This link joins elbow and wrist of a palletizing robot. Datum: the elbow axis and the arm's mid-plane.

The wrist pivot lies 1,350 mm ahead and the pin of a drive rod 525 mm behind, on one line. The lower arm's head, 200 mm wide and 96 mm in radius, turns on the elbow axis; the arm leaves it downwards, 20° to 160° from the tail. A shaft runs through it, 100 mm thick where this part holds it. At the wrist, two taper roller bearings 50 × 90 × 21.75 sit between ears 170 mm apart. The rod runs 132 mm beside the mid-plane; its eye is 53 mm wide, on a 50 mm pin. On the other side a levelling link passes over the elbow when the drive overruns into its stop; its inner face lies 149.5 mm from the mid-plane.

A 16 mm cable bundle passes from elbow to wrist, and its three clamps must be reachable. The drive turns the link with up to 12,250 N m. Paper dust; 1,000 a year.

Weight here loads every drive behind it, so the link is a hollow box with 10 mm walls. Its curved, offset shape suits a sand casting in ductile iron with cores, and 1,000 a year pay for the pattern.

The lower arm's head must swing underneath, so the box arches over the elbow. It is 212 mm deep there and 136 mm at the wrist. Over the elbow its floor is open, so that the cables can enter; thick rails along both sides, at the roots of the ears, stand in for it. The room below has a radius of 106 mm, 10 mm more than the head. Two ears reach down beside the head with 5 mm clear on each side and hold the shaft.

The tail bends sideways to the rod's lane and ends in a fork with a 60 mm gap, 3.5 mm clear of the eye on each side. At the wrist the bearings sit in two separate hubs, bored from outside, with a 60 mm slot between them for the cables.

Three oval windows open onto the posts for the cable clamps. They also give the core a hold in the mould.

The part in CadQuery (millimetres):

```python
"""Forearm, drawn lying: the elbow axis is z, the wrist lies toward -x, and up is +y. A lane is a z, measured from the mid-plane."""

import math
import cadquery as cq

FOREARM_L = 1350
CRANK_L = 525
ROD_LANE = 132
FORK, FORK_R = (74, 102, 162, 192), 60  # the two ears round a drive rod eye
DRAFT = 1.5  # degrees, on all castings
STOCK = 3  # on cast faces that are milled
TOOLING_D = 9  # holes by which castings are screwed to the machine's table
LEAD = 1  # lead-in of bores and shaft ends
EDGE_BREAK = 0.5
TIGHT = 0.02
PITCH = {6: 1, 8: 1.25, 10: 1.5}
FLIP = cq.Location((0, 0, 0), (1, 0, 0), 180)
SIDES = (cq.Location(), FLIP)  # near and far face of a link


def at(x, y, z=0):
    return cq.Location(cq.Vector(x, y, z))


def turned(angle):
    return cq.Location((0, 0, 0), (0, 0, 1), angle)


def group(shapes):
    return cq.Workplane().newObject(shapes)


def ring_of(d, count):
    """Places on a circle, so many evenly."""
    return [turned(360 * k / count) * at(d / 2, 0) for k in range(count)]


def belt(*wheels):
    """The outline that a belt takes anticlockwise round circles (x, y, r); a negative r is a hollow."""
    if len(wheels) == 1:
        x, y, r = wheels[0]
        return cq.Wire.makeCircle(r, cq.Vector(x, y, 0), cq.Vector(0, 0, 1))
    normals = []
    for (x0, y0, r0), (x1, y1, r1) in zip(wheels, wheels[1:] + wheels[:1]):
        normals.append(math.atan2(y1 - y0, x1 - x0) - math.acos((r0 - r1) / math.hypot(x1 - x0, y1 - y0)))

    def on(wheel, a):
        return cq.Vector(wheel[0] + wheel[2] * math.cos(a), wheel[1] + wheel[2] * math.sin(a), 0)

    edges = []
    for k, wheel in enumerate(wheels):
        a, b = normals[k - 1], normals[k]
        wrap = (b - a) % math.tau if wheel[2] > 0 else -((a - b) % math.tau)
        edges.append(cq.Edge.makeThreePointArc(on(wheel, a), on(wheel, a + wrap / 2), on(wheel, b)))
        edges.append(cq.Edge.makeLine(on(wheel, b), on(wheels[(k + 1) % len(wheels)], b)))
    return cq.Wire.assembleEdges(edges)


def oblong(x0, x1, y0, y1, r):
    return belt((x0 + r, y0 + r, r), (x1 - r, y0 + r, r), (x1 - r, y1 - r, r), (x0 + r, y1 - r, r))


def prism(outline, z0, z1):
    return cq.Workplane(obj=outline).toPending().extrude(z1 - z0).translate((0, 0, z0)).val()


def pad(outline, foot, top, edge, draft=DRAFT):
    """A drafted rise (or pocket) from the level foot to the level top, whose far edge is rounded."""
    rise = cq.Workplane(obj=outline).toPending().extrude(abs(top - foot), taper=draft).faces(">Z").edges().fillet(edge)
    if top < foot:
        rise = rise.mirror("XY")
    return rise.translate((0, 0, foot)).val()


def slab(outline, z0, z1, parting, edge):
    """A cast plate or boss, drafted both ways from its parting."""
    return pad(outline, parting, z0, edge).fuse(pad(outline, parting, z1, edge))


def spun(*corners):
    """A solid of revolution about z through corners (r, z)."""
    return cq.Workplane("XZ").polyline(corners).close().revolve(360, (0, 0, 0), (0, 1, 0)).val()


def tapped(places, m, thread, broken=False):
    """Tapped holes; those that stay open have their mouths' edges broken."""
    r, wide = round(m - PITCH[m] + 0.01, 1) / 2, m / 2
    depth = thread + 3 * PITCH[m]
    mouth = [(wide, -EDGE_BREAK), (wide + EDGE_BREAK + 2, 2)] if broken else [(wide, 2)]
    tool = spun((0, -depth - 0.6 * r), (r, -depth), (r, -thread), (wide, -thread), *mouth, (0, 2))
    return [tool.moved(place) for place in places]


def drilled(places, d, depth):
    r = d / 2
    tool = spun((0, -depth - 0.6 * r), (r, -depth), (r, 2), (0, 2))
    return [tool.moved(place) for place in places]


def seat(place, d, depth, lead=True):
    r, top = d / 2, depth + 0.5
    mouth = [(r, depth - LEAD), (r + LEAD + 0.5, top)] if lead else [(r, top)]
    return spun((0, 0), (r, 0), *mouth, (0, top)).moved(place)


def cross_section(x, y0, y1, z0, z1, n, mid, slope):
    """The outline across a link at x, widest at the parting mid. n: 2 an ellipse, 6 nearly square. Both halves lean in by slope."""
    y, half, edges = (y0 + y1) / 2, (y1 - y0) / 2, []
    for high in (z1 - mid, z0 - mid):
        lean = min(slope * abs(high), 0.6 * half)
        turns = [k * math.pi / 400 for k in range(401)]
        rise = [abs(math.sin(t)) ** (2 / n) if 0 < k < 400 else 0 for k, t in enumerate(turns)]
        fine = [
            cq.Vector(x, y + (half - lean * r) * math.copysign(abs(math.cos(t)) ** (2 / n), math.cos(t)), mid + high * r)
            for t, r in zip(turns, rise)
        ]
        run = [0]
        for a, b in zip(fine, fine[1:]):
            run.append(run[-1] + (b - a).Length)
        points = [fine[0]]
        for k in range(1, 12):
            s = run[-1] * k / 12
            i = next(i for i in range(400) if run[i + 1] > s)
            points.append(fine[i] + (fine[i + 1] - fine[i]) * ((s - run[i]) / (run[i + 1] - run[i])))
        points.append(fine[-1])
        ways = [cq.Vector(0, -lean, way * high).normalized() * (run[-1] / 12) for way in (1, -1)]
        edges.append(cq.Edge.makeSpline(points, tangents=ways, parameters=list(range(13)), scale=False))
    return cq.Wire.assembleEdges(edges)


def evened(rows, count=24):
    """Rows at even steps, on curves through the given ones that never overshoot them."""
    steps = [b[0] - a[0] for a, b in zip(rows, rows[1:])]
    rates = [[(v - u) / h for u, v in zip(a, b)] for a, b, h in zip(rows, rows[1:], steps)]
    slopes = [rates[0], *([2 * p * q / (p + q) if p * q > 0 else 0 for p, q in zip(a, b)] for a, b in zip(rates, rates[1:])), rates[-1]]
    out = []
    for i in range(count):
        s, k = i * sum(steps) / (count - 1), 0
        while k < len(steps) - 1 and s > steps[k]:
            s, k = s - steps[k], k + 1
        t, h = s / steps[k], steps[k]
        out.append([
            (1 + 2 * t) * (1 - t) ** 2 * a + t * (1 - t) ** 2 * h * p + t * t * (3 - 2 * t) * b + t * t * (t - 1) * h * q
            for a, b, p, q in zip(rows[k], rows[k + 1], slopes[k], slopes[k + 1])
        ])
    return out


def sculpted(rows, wall=0):
    """A smooth solid along x through rows (x, y0, y1, z0, z1, n, mid); with a wall, the room inside it."""
    rows = evened([(x, y0 + wall, y1 - wall, z0 + wall, z1 - wall, n, mid) for x, y0, y1, z0, z1, n, mid in rows])
    return cq.Solid.makeLoft([cross_section(*row, math.tan(math.radians(2 * DRAFT))) for row in rows])


WRIST_BEARING = dict(d=90, width=21.75)  # 30210
ARM_BUNDLE_D = 16


def clip_under(d, x, y, heading):
    """The screw of a P-clip that holds a bundle at x, y, 0 along a heading."""
    return at(x, y) * turned(heading - 90) * at(d / 2 + 10, 0, -d / 2 - 3)


PIN = dict(flange=84, t=7, body=50, circle=67, count=4, m=6)
ELBOW_FLANGE = dict(flange=156, t=12, body=100, circle=128, count=10, m=10)
ELBOW_LANES = (30, 86, 100, 105, 140)  # cable slot, back of the bearing, hub face, ear, flange seat
WRIST_LANES = (30, 68, 80, 85, 131)
ROD_PIN_LANE = FORK[3] - PIN["t"]


def flange_seats(place, pin, through):
    """The sunk seat of a flanged pin, and the bore under it."""
    return [seat(place, pin["flange"] + 1, pin["t"]), seat(place * at(0, 0, -through - 0.5), pin["body"], through + 0.5)]


def flange_taps(place, pin):
    return tapped([place * screw for screw in ring_of(pin["circle"], pin["count"])], pin["m"], 2 * pin["m"])


def bore_core(x, d, z0, z1):
    return cq.Workplane(origin=(x, 0, z0)).circle(d / 2 - STOCK).extrude(z1 - z0).val()


def hub_seats(x, bearing, lanes, face):
    """Both faces of a hub, and the blind seats of its opposed taper roller bearings."""
    floor = lanes[1] - bearing["width"]
    seats = []
    for side in SIDES:
        seats.append(seat(side * at(x, 0, lanes[2]), face, STOCK, lead=False))
        seats.append(seat(side * at(x, 0, floor), bearing["d"] - TIGHT, lanes[2] - floor))
    return seats


def hub_cores(x, bearing, lanes):
    floor, r = lanes[1] - bearing["width"], bearing["d"] / 2
    core = spun((0, floor - 4), (r - 7, floor - 4), (r - 7, floor + STOCK), (r - STOCK, floor + 2 * STOCK), (r - STOCK, lanes[2] + 10), (0, lanes[2] + 10))
    core = cq.Workplane(obj=core).faces("<Z").edges().fillet(3).val()
    return [core.moved(side * at(x, 0)) for side in SIDES]


ELBOW_FACE = ELBOW_LANES[4] + ELBOW_FLANGE["t"]


def clip_boss(clip):
    """The post that a P-clip is screwed to inside an arm."""
    return pad(belt((2, 0, 19)), -180, 0, 3).moved(clip)


ROD_PIN_AT = at(CRANK_L, 0, ROD_PIN_LANE)  # on the tail


def fork_gap(way, *root):
    """The gap in which the drive rod swings; way is the side to which the rod leaves."""
    corners = [(80, -140, 10), (-52, -140, 10), *root, (-190, 36, 10), (-190, 100, 10), (80, 100, 10)]
    return prism(belt(*[(CRANK_L + x, way * y, r) for x, y, r in corners][::-way]), FORK[1], FORK[2])


def fork_bore():
    return bore_core(CRANK_L, PIN["body"], FORK[0] - 10, FORK[3] + 10)


FOREARM_WALL = 10
FOREARM_ROWS = [
    (-FOREARM_L, -58, 58, -72, 72, 5, 0),
    (-1262, -54, 88, -70, 70, 4.5, 0),
    (-1105, -28, 128, -70, 70, 4, 0),
    (-900, 10, 176, -74, 74, 4, 0),
    (-634, 50, 229, -80, 80, 4, 0),
    (-384, 76, 273, -86, 86, 4, 0),
    (-187, 92, 304, -90, 90, 4, 0),
    (-40, 104, 316, -92, 92, 4, 0),
    (80, 92, 298, -88, 98, 4, 0),
    (208, 44, 238, -52, 126, 4, 34),
    (338, -6, 150, 14, 164, 4, 90),
    (445, -38, 74, 72, 182, 4.5, 126),
    (495, -40, 44, 84, 182, 5, ROD_LANE),
]
SADDLE_ROWS = [
    (-360, 104, 140, -50, 50, 3, 0),
    (-250, 66, 146, -112, 112, 4, 0),
    (-130, 16, 156, -138, 138, 5, 0),
    (0, -52, 160, -143, 143, 5, 0),
    (130, -22, 146, -136, 143, 5, 0),
    (273, 0, 118, -48, 156, 4.5, 60),
    (402, -6, 60, 76, 164, 4, 116),
]
FOREARM_WINDOWS = [((-594, 141, 33), (-418, 165, 33)), ((-148, 200, 33), (40, 222, 33))]
FAR_WINDOWS = [((-1100, 52, 30), (-990, 76, 30))]
FOREARM_CLIPS = [clip_under(ARM_BUNDLE_D, -120, 209, 0), clip_under(ARM_BUNDLE_D, -500, 161, 8), FLIP * clip_under(ARM_BUNDLE_D, -1050, -69, 169)]
DRESS_PADS = [at(-685, 112, 88), at(-1112, 66, 78), at(-1167, 40, 78), at(-336, 158, 94), at(-336, 202, 94), at(-58, 112, 141), at(16, 118, 142)]  # for the user's cable brackets
WINDOW_RIMS = (89, 99)
NAME_PAD = at(-895, 100, 77) * turned(13) * cq.Location((0, 0, 0), (0, 1, 0), -1)
EAR_FACES = (ELBOW_FACE, 146)  # near, far; the levelling link can pass over the far one, 3.5 clear


def forearm_skin():
    dress_pads = [pad(belt((-2, 0, r), (2, 0, r)), -14, 0, 3, 10).moved(place) for place, r in zip(DRESS_PADS, (28, 18, 18, 16, 16, 14, 14))]
    rims = [pad(belt(*[(x, y, r + 14) for x, y, r in window]), top - 16, top, 2, 10) for window, top in zip(FOREARM_WINDOWS, WINDOW_RIMS)]
    return (
        cq.Workplane(obj=sculpted(FOREARM_ROWS))
        .union(sculpted(SADDLE_ROWS))
        .union(slab(belt((0, 0, 97)), -EAR_FACES[1], EAR_FACES[0], 0, 8))
        .union(slab(belt((-FOREARM_L, 0, 68)), -WRIST_LANES[2] - STOCK, WRIST_LANES[2] + STOCK, 0, 6))
        .union(slab(belt((CRANK_L, 0, FORK_R), (CRANK_L - 90, 16, FORK_R + 4)), FORK[0], FORK[3], ROD_LANE, 8))
        .union(group(dress_pads))
        .union(group(rims))
        .union(pad(oblong(-180, 170, -40, 40, 10), -11, 0, 2, 10).moved(NAME_PAD))
    )


def forearm_cores():
    head = belt((0, 0, 106), (-300, 2, 10), (-300, -130, 10), (330, -130, 10), (330, -32, 10))
    passages = [
        prism(oblong(-120, 185, 0, 165, 20), -40, 45),
        prism(oblong(100, 205, 0, 105, 20), -62, 62),
        prism(belt((-212, 104, 20), (-120, 30, 20), (130, 20, 20), (130, 104, 20)), -92, 92),
    ]
    windows = [prism(belt(*window), 30, 130) for window in FOREARM_WINDOWS] + [prism(belt(*window), -110, -30) for window in FAR_WINDOWS]
    room = (
        cq.Workplane(obj=sculpted([*FOREARM_ROWS[1:-2], (445, -30, 70, 96, 168, 4, 130)], FOREARM_WALL))
        .union(prism(head, -ELBOW_LANES[3], ELBOW_LANES[3]))  # the lower arm's head swings here
        .union(group(passages))
        .union(prism(oblong(-FOREARM_L - 100, -FOREARM_L + 110, -100, 125, 10), -WRIST_LANES[0], WRIST_LANES[0]))
        .union(group(windows))
        .cut(group([clip_boss(clip) for clip in FOREARM_CLIPS]))
        .union(bore_core(0, ELBOW_FLANGE["body"], -ELBOW_FACE - 10, ELBOW_FACE + 10))
    )
    return [room.val(), fork_gap(-1, (-72, -54, -10)).fuse(fork_bore()), *hub_cores(-FOREARM_L, WRIST_BEARING, WRIST_LANES)]


seats = flange_seats(ROD_PIN_AT, PIN, ROD_PIN_LANE - FORK[0]) + hub_seats(-FOREARM_L, WRIST_BEARING, WRIST_LANES, 140)
holes = drilled([at(x, y, -lane) * FLIP for x, y, lane in ((-594, 141, 82), (-418, 165, 86), (40, 222, 91))], TOOLING_D, 16)  # behind the windows
for side, face in zip(SIDES, EAR_FACES):
    ear = side * at(0, 0, ELBOW_LANES[4])
    seats += flange_seats(ear, dict(ELBOW_FLANGE, t=face - ELBOW_LANES[4]), ELBOW_LANES[4] - ELBOW_LANES[3])
    holes += flange_taps(ear, ELBOW_FLANGE)
holes += flange_taps(ROD_PIN_AT, PIN)
holes += tapped(FOREARM_CLIPS, 6, 12)
holes += tapped(DRESS_PADS, 8, 7.5, broken=True)

result = forearm_skin().cut(group(forearm_cores())).cut(group(seats)).cut(group(holes))
```
